The left rail joins track drive, idler, rollers and brush units. Datum: mid-length at glass level; y rearward, z up. Its outer face is 235 mm from the centreline.

At (y, z):
- Gearbox (−280, 82): 42 mm pilot, four M6 at 45° on radius 31.
- Idler axle (280, 82): 20 mm with 14 mm flats, travel −10/+5.
- Roller frame, M8: (±170, 133), (±139, 57).
- Handle, M6: (±122, 110).
- Cross pieces, M5: y −268, −290, −312 at z 130; y 345 at z 63, 101, 122; y −21, 222 at z 85, 131.
- Brush pins, M8: (±434.7, 63.8); 16 mm latches at (±391.6, 62) shift 2.9 mm. Lifted brackets stop at y ±476.4. The brushes' M6 depth screws press up under the rail at (±391.5, 128.8), 219 mm from the centreline.

At 211 mm from the centreline, M5: tray, z 30, y −205, −20, 170; cover and bridge, z 155, y ±296, −51, 71.

Belt pull: 1.3 kN, 62 mm outboard. Wet, 70 °C. Fifty yearly.

Nearly everything bolts to one upright face, and tray and cover need ledges below and above it. That calls for a channel: 4.76 mm aluminium 5052-H32, laser cut, with flanges 36 mm wide bent inward. It needs no dedicated tooling for 50 a year.

The belt's pull acts about 73 mm from the channel's centroid, so 1.3 kN bends it with 94 N·m. At the gearbox hole, the weakest section between the wheels, the flange edges see about 32 MPa. Stress in the web close round that hole is still to be tested.

The web is 125 mm high and tapers toward both noses, where two more flanges follow the slope and take the thrust of the depth screws. A horn on each nose reaches y ±476.4 to meet the brackets.

The idler's slot is 35 mm long for its 15 mm of travel, and 14.3 mm high, so the axle's flats can't turn. Latch holes of 22 mm leave 3 mm all round. The holes for screws and nuts are drilled after bending.

CAD program (CadQuery, mm):

```python
"""Left rail."""

import math
import cadquery as cq

LIGHT, PLATE = 2.28, 4.76
BEND_R = {PLATE: 7.5}  # inside
CLEAR = {5: 5.5, 6: 6.6, 8: 9}
CLINCH_HOLE = {5: 6.4}
SIDES = (-1, 1)
WHEELBASE, AXLE_Z = 560, 82
AXLE_Y = WHEELBASE / 2
B6004 = (20, 42, 12)
RAIL_X, RAIL_LOW, RAIL_TOP, RAIL_FLANGE = 235, 30, 155, 36
RAIL_Y, NOSE_Y, NOSE_TOP = 330, 455, 112
HORN_LOW, HORN_ROOT = 76, 56  # a horn on each nose ends the brush module's lift
FLANGE_X = 211  # line of the holes in the rails' flanges
FRONT_BOLTS = [(-268, 130), (-290, 130), (-312, 130)]
REAR_BOLTS = [(345, 63), (345, 101), (345, 122)]
TUBE_YS = (-21, 222)
TUBE_Z = 108
TUBE_BOLT = 23
TRAY_BOLT_YS = (-205, -20, 170)
UPPER_TIE, LOWER_TIE = (170, 133), (139, 57)
SIDE_GRIP_SPAN = 244
SIDE_GRIP_Z = 110
DRIVE_BOLT_R = 31
TENSION_TRAVEL = (-10, 5)
AXLE_SPIGOT = (20, 4)
AXLE_FLATS = 14  # on the spigot: the rail's slot holds the axle while its screw is turned
FOOT_Y = 296
BRIDGE_YS = (-36, 56)
BRIDGE_BOLT_YS = [y + way * 15 for y, way in zip(BRIDGE_YS, SIDES)]
BRUSH_Y, BRUSH_Z, DROOP, LIFT = 566, 50, 6, 6
HOOD_BACK = 88
PIVOT = (132, 0)
LOCK = (175, -4)
PLUNGER_ROOM = 22


def ring(radius, count, start=45):
    return [(radius * math.cos(a), radius * math.sin(a)) for a in (math.radians(start + 360 * k / count) for k in range(count))]


def turned(y, z, degrees):
    a = math.radians(degrees)
    return y * math.cos(a) - z * math.sin(a), y * math.sin(a) + z * math.cos(a)


def on_nose(y, z):
    """Where a point of the brush mount lies on a rail's rear nose."""
    v, w = turned(y, z, DROOP)
    return BRUSH_Y - v, BRUSH_Z + w


TIES = [(way * y, z) for y, z in (UPPER_TIE, LOWER_TIE) for way in SIDES]
swing = turned(LOCK[0] - PIVOT[0], LOCK[1] - PIVOT[1], -LIFT / 2)
PLUNGER = (PIVOT[0] + swing[0], PIVOT[1] + swing[1])  # its pin lies at the bottom of the hook's hole
HORN_Y = on_nose(*PIVOT)[0] + PIVOT[0] - HOOD_BACK - LIGHT  # at its full lift the module is level, and its hook's flange lies flat on the horn
RAIL_NUTS = [*BRIDGE_BOLT_YS, -FOOT_Y, FOOT_Y]

BEND = BEND_R[PLATE] + PLATE  # outside


def flange(a, b):
    """A flange and its bend along the web's edge from a to b, counterclockwise as seen from outboard."""
    (ya, za), (yb, zb) = a, b
    length = math.hypot(yb - ya, zb - za)
    outer = BEND * (1 - math.sqrt(0.5))
    inner = BEND - BEND_R[PLATE] * math.sqrt(0.5)
    return (
        cq.Workplane(cq.Plane(origin=(RAIL_X, ya, za), xDir=(-1, 0, 0), normal=(0, yb - ya, zb - za)))
        .moveTo(0, BEND)
        .threePointArc((outer, outer), (BEND, 0))
        .lineTo(RAIL_FLANGE, 0)
        .lineTo(RAIL_FLANGE, PLATE)
        .lineTo(BEND, PLATE)
        .threePointArc((inner, inner), (PLATE, BEND))
        .close()
        .extrude(length)
        .faces("<X")
        .edges()
        .filter(lambda e: e.Length() < 2 * PLATE)
        .fillet(2)
    )


def web_plane():
    return cq.Workplane("YZ", origin=(RAIL_X, 0, 0))


def make_left_rail():
    slope = math.atan2(RAIL_TOP - NOSE_TOP, NOSE_Y - RAIL_Y)
    horn_top = RAIL_TOP - (HORN_Y - RAIL_Y) * math.tan(slope)

    # the web ends where its bends begin
    half = [
        (NOSE_Y, RAIL_LOW + BEND, 8),
        (NOSE_Y, HORN_ROOT, 8),
        (HORN_Y, HORN_LOW, 3),
        (HORN_Y, horn_top - BEND / math.cos(slope), 1),
        (RAIL_Y - BEND * math.tan(slope / 2), RAIL_TOP - BEND, 0),
    ]
    rail = (
        web_plane()
        .polyline([(0, RAIL_LOW + BEND), *[(y, z) for y, z, _ in half], (0, RAIL_TOP - BEND)])
        .close()
        .extrude(-PLATE)
    )
    for y, z, radius in half:
        if radius:
            rail = rail.edges(cq.selectors.NearestToPointSelector((RAIL_X - PLATE / 2, y, z))).fillet(radius)

    dy, dz = 4 * math.cos(slope), 4 * math.sin(slope)
    rail = (
        rail.union(flange((NOSE_Y - dy, NOSE_TOP + dz), (RAIL_Y + dy, RAIL_TOP - dz)))
        .mirror("XZ", union=True)
        .union(flange((RAIL_Y - 4, RAIL_TOP), (-RAIL_Y + 4, RAIL_TOP)))
        .union(flange((-RAIL_Y + 8, RAIL_LOW), (RAIL_Y - 8, RAIL_LOW)))
    )

    for d, points in (
        (B6004[1] + 0.3, [(-AXLE_Y, AXLE_Z)]),
        (CLEAR[6], [(-AXLE_Y + u, AXLE_Z + v) for u, v in ring(DRIVE_BOLT_R, 4)]),
        (CLEAR[8], TIES),
        (CLEAR[6], [(way * SIDE_GRIP_SPAN / 2, SIDE_GRIP_Z) for way in SIDES]),
        (CLEAR[5], [(y, TUBE_Z + way * TUBE_BOLT) for y in TUBE_YS for way in SIDES]),
        (CLEAR[5], FRONT_BOLTS + REAR_BOLTS),
        (8.3, [(way * on_nose(*PIVOT)[0], on_nose(*PIVOT)[1]) for way in SIDES]),
        (PLUNGER_ROOM, [(way * on_nose(*PLUNGER)[0], on_nose(*PLUNGER)[1]) for way in SIDES]),
    ):
        rail = rail.cut(web_plane().pushPoints(points).circle(d / 2).extrude(-PLATE))

    # the idler's axle slides here
    rail = rail.cut(
        web_plane()
        .center(AXLE_Y + sum(TENSION_TRAVEL) / 2, AXLE_Z)
        .rect(TENSION_TRAVEL[1] - TENSION_TRAVEL[0] + AXLE_SPIGOT[0], AXLE_FLATS + 0.3)
        .extrude(-PLATE)
        .edges("|X")
        .fillet(3)
    )

    for d, z, ys in ((CLEAR[5], RAIL_LOW, TRAY_BOLT_YS), (CLINCH_HOLE[5], RAIL_TOP, RAIL_NUTS)):
        rail = rail.cut(
            cq.Workplane("XY", origin=(0, 0, z))
            .pushPoints([(FLANGE_X, y) for y in ys])
            .circle(d / 2)
            .extrude(PLATE, both=True)
        )
    return rail


result = make_left_rail()
```
